Heights are from the top of the rotor's upper bush. This part joins two swinging blades to a quadcopter's rotor shaft.

- Shaft: knurled 1.8 mm tip, ending at 3.7 mm. The part must run 0.1 mm above the bush and never bottom on the shaft, because a gauge sets its height.
- Blades: each has an eye 6.2 mm across and 3 mm high with a 2.6 mm bore, pivoting 6.6 mm from the shaft's axis. The blades must swing freely by at least 120° each way.
- A removable keeper plate goes on top, so that the owner can change blades with one screwdriver.
- When the aircraft folds, an arm passes over at 12.6 mm.

At 9,100 rpm each blade pulls outward with 11 N. Peak torque is 5.7 mN·m and lift 0.55 N. Quantity: 400,000 a year, four per aircraft.

Blade pull sets the pins. Each is 2.4 mm thick, and the middle of the blade's eye is 1.6 mm above its root. Even with no help from the keeper, 11 N × 1.6 mm over 1.36 mm³ gives 13 MPa, which ABS carries. The pins rise from a 20.2 × 7 mm bar, 1.1 mm thick, all in one moulding.

The lower bore is 1.75 mm for a press fit on the 1.8 mm knurl. It grips 3.6 mm of shaft and is 4 mm deep, so 0.4 mm stays free above the tip and the gauge alone sets the height. A moulded bore strays by about 0.03 mm either way. From 1.78 mm, the widest would be 0.01 mm loose on the knurl, and the propeller could fly off; 1.75 ± 0.03 mm keeps every hub 0.02 to 0.08 mm tight.

Above that the bore narrows to 1.1 mm, the pilot for one central 1.4 mm screw that holds the keeper. The boss round it is 4.6 mm across, 1.2 mm clear of the blades' eyes, so the blades can swing past it.

CAD program (build123d, mm):

```python
"""Hub. z = 0 is its foot, 0.1 mm above the top of the upper bush."""

import math
from build123d import *

DRAFT = math.tan(math.radians(0.7))
PILOT = 1.1
PRESS = 0.05        # the moulded bore strays by 0.03 either way
HUB_BORE_L = 4
SHAFT_TIP_D = 1.8
HUB_L = 20.2
HUB_W = 7
HUB_PLATE_Z = 3.2
HUB_TOP = 9.3
PIN_X = 6.6
PIN_D = 2.4
HUB_SEAT_Z = 7.2
PLATE_T = 1.1


def half_section(profile):
    """A sketch through (r, z) points, to be revolved about z."""
    return Face(Wire.make_polygon([(r, 0, z) for r, z in profile]))


def peg(x, y, d, root, tip, draft=DRAFT):
    """A boss, or a core pin, that narrows from d at its root."""
    plane, h = Plane((x, y, root), x_dir=(1, 0, 0), z_dir=(0, 0, tip - root)), abs(tip - root)
    return Solid.make_cone(d / 2, d / 2 - h * draft, h, plane) if draft else Solid.make_cylinder(d / 2, h, plane)


with BuildPart() as hub:
    with BuildSketch(Plane.XY.offset(HUB_PLATE_Z)):
        SlotOverall(HUB_L, HUB_W)
    extrude(amount=PLATE_T)
    add([peg(0, 0, 4.6, HUB_PLATE_Z, 0), peg(0, 0, 4.6, HUB_PLATE_Z + PLATE_T, HUB_SEAT_Z)])
    add([peg(s * PIN_X, 0, PIN_D, HUB_PLATE_Z + PLATE_T, HUB_TOP - PLATE_T - 0.1) for s in (1, -1)])
    chamfer(hub.edges().group_by(Axis.Z)[-1], 0.15)
    bore = (SHAFT_TIP_D - PRESS) / 2
    revolve(half_section([(0, 0), (bore + 0.2, 0), (bore, 0.3), (bore, HUB_BORE_L), (PILOT / 2, HUB_BORE_L), (PILOT / 2, HUB_SEAT_Z), (0, HUB_SEAT_Z)]),
            Axis.Z, mode=Mode.SUBTRACT)

result = hub.part
```
